We need an end stop for a steering unit that swivels 90° each way. Two stops stand upright on a horizontal steel plate, 6.35 mm thick, in a welded frame. A finger on the unit's top disc swings against them.

Take heights from the plate's underside. The finger is 8 mm thick. As the unit follows the floor, it moves anywhere between 38 and 79 mm, and it must meet the stop at every height. A cover lies at 81 mm.

The stop wears a rubber sleeve of 22 mm outside diameter, with at least 3 mm of rubber all round. At the motors' peak the finger pushes sideways with 870 N. Dry, indoors. 400 a year.

The hardest case is the finger at its highest. Its middle is then 75 mm up. The post is welded only at the plate's underside, and its 16.4 mm hole is too loose to steady it above the weld. So the lever is the whole 75 mm, and 870 N bends the post with 65 N m.

Three millimetres of rubber inside 22 leave 16 mm for steel. A 16 mm round bar has a section modulus of 402 mm³, so it sees 162 MPa, and S235 yields at 235. A 14 mm bar would see 242 MPa and yield. So I use all the room.

The post is a plain length of round bar, sawn to 79 mm. It passes through the plate, flush with the underside, and is welded there. Its top is level with the finger's highest position and stays 2 mm under the cover. With no shoulder or thread, the saw is the only machine it needs, and the frame's paint covers it.

The part in CadQuery (millimetres):

```python
"""Stop post."""

import cadquery as cq

STOP_D = 16
STOP_H = 79

result = cq.Workplane("XY").circle(STOP_D / 2).extrude(STOP_H)
```
